- Pulls a hinged cover toward its frame, and holds it both shut and fully open.
- Datum: x along the hinge, y from the cover toward the frame's far side, z along the depth; origin on the unit's drive axis (mm).
- Frame anchor: slot in a wall at x 19.7 to 21, y 5.6 to 7.0, entered from the low-x side.
- Frame ledge: y 10.0 at x 37.5, z −2.5; nothing else between the ends takes the pull.
- Cover eye: ⌀1.4, x 46.8 to 48.3, entered from x 55. With the cover shut it is at y −13.5, z −4.6.
- Motion: the eye moves 1.1 further from the ledge as the cover passes its dead centre.
- Pull wanted: about 12 N with the cover shut.
- Fitted by hand, without fasteners, in a dry office. 100,000 a year.

One bent wire can anchor itself, bear on the ledge and reach the cover, so no separate fastener is needed. It is 1.2 mm stainless spring steel, type 301, formed with five bends in one plane and then stress relieved.

The long leg runs across the frame and rests on the ledge at a shallow kink. Beyond it, an upright leg of about 27 mm drops to the cover. The hook at its end is about 10 mm long and bears only in the eye at its tip, so the upright leg bends as well as the long one. That spreads the extra 1.1 mm of travel over more wire.

The kink carries the highest load and has a 10 mm radius. The other four bends have a 2.4 mm centreline radius, which is 1.8 mm inside, or 1.5 wire diameters. The short hook at the other end passes through the wall's slot and holds the wire against the pull.

The model shows the wire in its free shape, as it is formed. Formed to the shape in which it sits with the cover shut, it would pull 0 N there, not the 12 N wanted. So the free shape is bent further than the wire sits: by 4° at the kink, 5° at the top of the upright leg and 7° at the cover's hook. That sets the hook's tip about 2.5 mm nearer the ledge, which at about 5 N/mm gives the pull of about 12 N.

The model, in CadQuery:

```python
"""Wire spring, in its free shape, to which it is formed. WIRE lists its corners as it sits with the cover shut.

Drawn flat at z 0. In the unit, its plane passes through z -2.5 at the kink and leans 5 degrees about it, so that the cover's hook lies at z -4.6.
"""

import math
import cadquery as cq

PLAY = 0.2
HINGE_Y = -11.9
SPRING_HOLE = (2.3, -1.6)
EYE_D = 1.4
EYE_LEFT = 46.8
WIRE_D, WIRE_BEND_R, WIRE_LEAN = 1.2, 2.4, 5
WIRE_LEFT = 18.5
WIRE_KINK = (37.5, 10.5)
WIRE_KNEE = (57.5, 13.1)
WIRE_RIGHT = 56.8
WIRE_ANCHOR = 6.4
WIRE_END = 22
WIRE_RADII = [WIRE_BEND_R, WIRE_BEND_R, 10, WIRE_BEND_R, WIRE_BEND_R]  # the kink, which is loaded most, is a wide bend
WIRE_FREE = [0, 0, 4, 5, 7]  # degrees by which each bend is bent further than it sits, for a pull of about 12 N
WIRE_HOOK = WIRE_KINK[1] - (WIRE_KINK[1] - HINGE_Y - SPRING_HOLE[1] - (EYE_D - WIRE_D) / 2) / math.cos(math.radians(WIRE_LEAN))
WIRE = [(WIRE_END, WIRE_ANCHOR), (WIRE_LEFT, WIRE_ANCHOR), (WIRE_LEFT, 13.2), WIRE_KINK, WIRE_KNEE, (WIRE_RIGHT, WIRE_HOOK),
        (EYE_LEFT + PLAY / 2, WIRE_HOOK)]

# The free corners: each bend swings the legs after it. The legs beside it grow by what its sharper corner cuts off, so the wire keeps its length.
lengths = [math.dist(a, b) for a, b in zip(WIRE, WIRE[1:])]
headings = [math.atan2(b[1] - a[1], b[0] - a[0]) for a, b in zip(WIRE, WIRE[1:])]
for k, (radius, degrees) in enumerate(zip(WIRE_RADII, WIRE_FREE)):
    turn = math.remainder(headings[k + 1] - headings[k], 2 * math.pi)
    further = math.radians(degrees)
    growth = radius * (math.tan((abs(turn) + further) / 2) - math.tan(abs(turn) / 2) - further / 2)
    lengths[k] += growth
    lengths[k + 1] += growth
    headings[k + 1:] = [heading + math.copysign(further, turn) for heading in headings[k + 1:]]
free = [WIRE[0]]
for length, heading in zip(lengths, headings):
    free.append((free[-1][0] + length * math.cos(heading), free[-1][1] + length * math.sin(heading)))

path = cq.Workplane("XY").moveTo(*free[0])
for before, corner, after, radius in zip(free, free[1:], free[2:], WIRE_RADII):
    corner = cq.Vector(*corner)
    back = (cq.Vector(*before) - corner).normalized()
    ahead = (cq.Vector(*after) - corner).normalized()
    setback = radius / math.tan(back.getAngle(ahead) / 2)  # from the corner to where the bend starts and ends
    start = corner + back * setback
    end = corner + ahead * setback
    path = path.lineTo(start.x, start.y).tangentArcPoint((end.x, end.y), relative=False)
path = path.lineTo(*free[-1])

result = cq.Workplane("YZ", origin=(WIRE_END, WIRE_ANCHOR, 0)).circle(WIRE_D / 2).sweep(path)
```
